- A nut that travels on a screw and at the same time swivels in a lever, so that it pushes the lever round its shaft.
- Datum: the point where the screw's axis crosses the swivel axis at right angles.
- Lever: steel, with a bore Ø42 H7 along the swivel axis, 40 mm long, centred. The nut must stay in it axially. A Ø30 passage lets the screw through.
- Screw: Tr 12 × 3, right-hand, steel, with molybdenum grease. Next to the Ø14 shoulder it is undercut to Ø8.4 for 5 mm; the thread then starts with a 1.5 mm chamfer.
- End stops on the screw: a Ø14 shoulder and a Ø15 washer, with faces 49.7 mm apart. The nut needs 24.7 mm of travel, and 0.5 mm to spare at each end.
- Load: 440 N along the screw in both directions. The screw turns at up to 750 rpm in short moves; the swivel covers 26°.
- Paper dust.
- Yearly need: 120.

Both the thread and the outside slide on steel, so the piece is phosphor bronze. It is turned to Ø41.92 × 50 and then held crosswise for the thread.

The stops fix the distance between the nut's contact faces: 49.7 − 24.7 − 2 × 0.5 = 24 mm. I reach it with a Ø17 relief from each side, whose floors meet the stops inside the nut's own diameter. Between them lie eight turns of thread. At the inner end of the travel 4.5 mm of them stand over the screw's undercut and 1.5 mm over its chamfer, which leaves (24 − 4.5 − 1.5) / 3 = 6 turns at full depth. Their flanks carry 440 / (6 × π × 10.5 × 1.5) = 1.5 MPa at a sliding speed of 0.41 m/s.

The swivel has 0.08 mm of play for grease. Two grooves, Ø39.5 × 1.85, begin 20.05 mm from the middle and take standard circlips just outside the lever. The nut is alike from both sides, so it cannot be fitted the wrong way round.

CAD program (build123d, mm):

```python
"""Trunnion nut. It swivels about Z; the thread runs along X."""

from collections import namedtuple
from math import hypot, radians, tan
from build123d import *

Clip = namedtuple("Clip", "seat groove slot thickness band lug")  # a retaining ring with its groove
SWIVEL = 0.08  # H7/e8, play of the greased trunnion
NUT_CLIP = Clip(42, 39.5, 1.85, 1.75, 4.5, 6.5)  # DIN 471
SEAM = 0.3
LEVER_T = 40
THREAD_D, LEAD, FLANK, CREST_PLAY, FLANK_PLAY = 12, 3, 15, 0.25, 0.06
PITCH_D, ROOT_D, NUT_CORE_D = THREAD_D - LEAD / 2, THREAD_D - LEAD - 2 * CREST_PLAY, THREAD_D - LEAD
NUT_D = 42
NUT_L = 50
NUT_EDGE = 1
NUT_RELIEF_D, NUT_THREAD_L = 17, 24  # the nut is alike from both sides, and the floors of its reliefs meet the stops
CLIP_PLAY = 0.05


def chamfered(points):
    """(d, z) points; a third number breaks that corner by so much."""
    out = []
    for i, (d, z, *edge) in enumerate(points):
        for d2, z2, *_ in (points[i - 1], points[(i + 1) % len(points)]) if edge else ():
            share = edge[0] / hypot((d2 - d) / 2, z2 - z)
            out.append((d + (d2 - d) * share, z + (z2 - z) * share))
        out += [] if edge else [(d, z)]
    return out


def half_section(points):
    """The sketch of a turned piece about Z, through (d, z) points."""
    with BuildSketch(Plane.XZ) as section:
        with BuildLine():
            Polyline([(d / 2, z) for d, z in chamfered(points)], close=True)
        make_face()
    return section.sketch


def ring(bore, outside, z0, z1, edge=0):
    """The half section of a plain ring."""
    return half_section([(d, z, edge) if edge else (d, z) for d, z in ((bore, z0), (outside, z0), (outside, z1), (bore, z1))])


def groove_width(d, inside):
    """Width of the trapezoidal thread's groove at diameter d."""
    return LEAD / 2 + FLANK_PLAY + (PITCH_D - d if inside else d - PITCH_D) * tan(radians(FLANK))


def thread_turn(inside):
    """One right-hand turn of the thread's groove, which starts on +X at z = 0."""
    root, mouth = (THREAD_D + 2 * CREST_PLAY, NUT_CORE_D - 0.4) if inside else (ROOT_D, THREAD_D + 0.4)
    groove = half_section([(d, side * groove_width(d, inside) / 2) for d, side in ((root, -1), (mouth, -1), (mouth, 1), (root, 1))])
    with BuildPart() as turn:
        sweep(groove, path=Edge.make_helix(LEAD, LEAD, PITCH_D / 2), is_frenet=True)
    return turn.part


def stepped(steps, edge=SEAM):
    """The (d, z) outline of a stepped shaft, each step with a lead-in on its free side."""
    points = [(0, steps[0][1])]
    for k, (d, z0, z1) in enumerate(steps):
        before, after = (steps[n][0] if 0 <= n < len(steps) else 0 for n in (k - 1, k + 1))
        points += [(d, z0, edge) if d > before + edge else (d, z0), (d, z1, edge) if d > after + edge else (d, z1)]
    return points + [(0, steps[-1][2])]


NUT_GROOVE_Z = LEVER_T / 2 + CLIP_PLAY

turn, half = thread_turn(inside=True), NUT_THREAD_L // 2
with BuildPart() as nut:
    revolve(half_section(stepped([(NUT_D - SWIVEL, -NUT_L / 2, NUT_L / 2)], NUT_EDGE)), Axis.Z)
    for side in (1, -1):
        revolve(ring(NUT_CLIP.groove, NUT_D + 1, side * NUT_GROOVE_Z, side * (NUT_GROOVE_Z + NUT_CLIP.slot)), Axis.Z, mode=Mode.SUBTRACT)
    with Locations([Location((side * NUT_D / 2, 0, 0), (0, side * 90, 0)) for side in (1, -1)]):
        CounterBoreHole(NUT_CORE_D / 2, NUT_RELIEF_D / 2, NUT_D / 2 - half, depth=NUT_D / 2)
    for x in range(-half - LEAD, half + LEAD, LEAD):
        with Locations(Plane.YZ.offset(x)):
            add(turn, mode=Mode.SUBTRACT)

result = nut.part
```
